Under a robot's turning column lies an open oil room; this part closes it, and holds the lower bearing on which the column turns round a fixed 130 mm hub. With the column's joint face as datum and the turning axis as origin, it seats a 180 mm taper bearing cup with its back 34 mm down (the cage needs 168 mm for 6 mm more), a 130 x 160 x 12 lip seal below that, and a 47 mm cup 14 mm down at (98, -109), whose cage needs 41 mm for 2 mm more; the column's 16 mm rim takes M6 screws and dowels anywhere, and follows a belt round circles (x, y, radius) of (-22, 0, 150), (-112, ±117, 40), (98, -109, 113), (163, -181, 74) and (0, 0, 158), pressed in by one of 40 at (-45, -198). Round the hub the base begins 58 mm down, and a 20 mm stop pin that stands on it, 214 mm from the axis, ends 23 mm down; the large bearing sees up to 35 kN sideways, the oil must drain, and 1,200 are needed a year.

Ductile iron suits a piece that is half lid, half bearing housing: it is stiff, and expands much like the steel rings in it. The outline and the neck are cheap to sand cast, and all seats are then bored from the joint face in one holding, so they stay true to each other.

The lid is an 11.5 mm plate, spot-faced to 10 under the screws. Round the hub it drops into a neck with about 14 mm of wall beside the 180 mm seat, which presses on it with only 35,000 / (180 x 25) = 8 MPa. The neck ends 55 mm down, 3 mm over the base. Its last opening is 138 mm, so the hub stands free by 4 mm all round.

A boss under the small seat keeps 9 mm of iron below the bearing. Twenty-four M6 screws along the rim press the sealant evenly, two 8 mm dowels fix the position, and an M16 plug drains the room.

CAD program (CadQuery, mm):

```python
"""Closure. z counts up from the robot's floor: the joint face lies at z = 236, and the turning axis at x = y = 0."""

import math
import cadquery as cq

STOCK = 3
LEAD = 0.6  # lead-in of every seat and spigot
CLEARANCE = {3: 3.4, 4: 4.5, 5: 5.5, 6: 6.6, 8: 9, 10: 11, 12: 13.5}
HUB_BEARING = (130, 180, 32)
LAY_BEARING = (20, 47, 15.25)
HUB_SEAL = (130, 160, 12)
HUB_CAGE = (168, 6)
LAY_CAGE = (41, 2)
# gears: module, teeth, shift
MOTOR_PINION, FIRST_WHEEL = (1, 13, 0.4), (1, 182, -0.4)
LAY_PINION, FINAL_WHEEL = (2.5, 12, 0.4), (2.5, 105, -0.4)
LAY_X = (LAY_PINION[1] + FINAL_WHEEL[1]) * FINAL_WHEEL[0] / 2
MOTOR_X = LAY_X + (MOTOR_PINION[1] + FIRST_WHEEL[1]) * FIRST_WHEEL[0] / 2
SWING_SLANT = -48
SWING_Z = 118
LAY_FOOT = 104
CLOSURE_Z = 236
CLOSURE_T = 10
SWING_RIM = 16
CLOSURE_NECK_R, CLOSURE_FOOT, HUB_CUP_Z = 104, 181, 202
HUB_SEAL_Z = HUB_CUP_Z - HUB_CAGE[1] - HUB_SEAL[2]


def polar(r, angle, about=(0, 0)):
    return (about[0] + r * math.cos(math.radians(angle)), about[1] + r * math.sin(math.radians(angle)))


def hull(circles, grow=0):
    """The outline that a belt takes round circles (x, y, r), listed anticlockwise; a negative radius presses in from outside."""
    normals = [math.degrees(math.atan2(v - y, u - x) - math.acos((r - s) / math.hypot(u - x, v - y))) for (x, y, r), (u, v, s) in zip(circles, circles[1:] + circles[:1])]
    spans = [(a, (b - a) % 360 - 360 * (c[2] < 0)) for a, b, c in zip(normals[-1:] + normals, normals, circles)]
    arcs = [[cq.Vector(*polar(r + grow, a + f * span, (x, y))) for f in (0, 0.5, 1)] for (x, y, r), (a, span) in zip(circles, spans)]
    edges = []
    for arc, following in zip(arcs, arcs[1:] + arcs[:1]):
        edges += [cq.Edge.makeThreePointArc(*arc), cq.Edge.makeLine(arc[-1], following[0])]
    return cq.Face.makeFromWires(cq.Wire.assembleEdges(edges)).outerWire()


def spun(corners):
    """A body of revolution about the z axis, from corners (r, z)."""
    return cq.Workplane("XZ").polyline(corners).close().revolve(360, (0, 0, 0), (0, 1, 0))


SWING_LAY, SWING_MOTOR = polar(LAY_X, SWING_SLANT), polar(MOTOR_X, SWING_SLANT)
SWING_PLAN = [(-22, 0, 150), (-112, -117, 40), (-45, -198, -40), (*SWING_LAY, 113), (*SWING_MOTOR, 74), (*SWING_LAY, 113), (0, 0, 158), (-112, 117, 40)]
RIM_POINTS = [(round(p.x), round(p.y)) for p in hull(SWING_PLAN, -SWING_RIM / 2).positions([k / 48 for k in range(48)])]
CLOSURE_SCREWS, CLOSURE_DOWELS = RIM_POINTS[::2], RIM_POINTS[1::24]
CLOSURE_DRAIN = (120, 30)

# casting
plate = cq.Solid.makeLoft([
    hull(SWING_PLAN, -1.5).moved(cq.Location(cq.Vector(0, 0, CLOSURE_Z - CLOSURE_T - 1.5))),
    hull(SWING_PLAN, -1).moved(cq.Location(cq.Vector(0, 0, CLOSURE_Z + STOCK))),
], True)
neck = spun([
    (0, CLOSURE_FOOT), (CLOSURE_NECK_R - 1, CLOSURE_FOOT),
    (CLOSURE_NECK_R + 1, CLOSURE_Z - CLOSURE_T - 0.5), (0, CLOSURE_Z - CLOSURE_T - 0.5),
]).faces("<Z").edges().fillet(5)
lay_boss = spun([(0, 211), (34, 211), (38, 228), (0, 228)]).faces("<Z").edges().fillet(5).translate((*SWING_LAY, 0))
body = cq.Workplane(obj=plate).union(neck).union(lay_boss)

# joint face
top = cq.Workplane("XY", origin=(0, 0, CLOSURE_Z))
body = body.cut(top.rect(600, 600).extrude(STOCK + 1))

# hub seats
hub_cage_z = HUB_CUP_Z - HUB_CAGE[1]
body = body.cut(spun([
    (0, CLOSURE_Z),
    (HUB_BEARING[1] / 2 + LEAD, CLOSURE_Z), (HUB_BEARING[1] / 2, CLOSURE_Z - LEAD), (HUB_BEARING[1] / 2, HUB_CUP_Z),
    (HUB_CAGE[0] / 2, HUB_CUP_Z), (HUB_CAGE[0] / 2, hub_cage_z),
    (HUB_SEAL[1] / 2 + LEAD, hub_cage_z), (HUB_SEAL[1] / 2, hub_cage_z - LEAD), (HUB_SEAL[1] / 2, HUB_SEAL_Z),
    (138 / 2, HUB_SEAL_Z), (138 / 2, CLOSURE_FOOT - 0.5),
    (0, CLOSURE_FOOT - 0.5),
]))

# lay shaft seat
lay_seat_z = SWING_Z + LAY_FOOT
body = body.cut(spun([
    (0, CLOSURE_Z),
    (LAY_BEARING[1] / 2 + LEAD, CLOSURE_Z), (LAY_BEARING[1] / 2, CLOSURE_Z - LEAD), (LAY_BEARING[1] / 2, lay_seat_z),
    (LAY_CAGE[0] / 2, lay_seat_z), (LAY_CAGE[0] / 2, lay_seat_z - LAY_CAGE[1]),
    (0, lay_seat_z - LAY_CAGE[1]),
]).translate((*SWING_LAY, 0)))

# dowels, screw holes and drain hole
body = (
    body.copyWorkplane(cq.Workplane("XY", origin=(0, 0, CLOSURE_Z)))
    .pushPoints(CLOSURE_DOWELS).hole(8, CLOSURE_T + 2)
    .pushPoints(CLOSURE_SCREWS).hole(CLEARANCE[6], CLOSURE_T + 2)
    .pushPoints([CLOSURE_DRAIN]).hole(16, CLOSURE_T + 2)
)

# spot faces of the screws and the drain plug, on the underside
result = (
    body.copyWorkplane(cq.Workplane("XY", origin=(0, 0, CLOSURE_Z - CLOSURE_T)))
    .pushPoints(CLOSURE_SCREWS).hole(16, STOCK)
    .pushPoints([CLOSURE_DRAIN]).hole(24, STOCK)
)
```
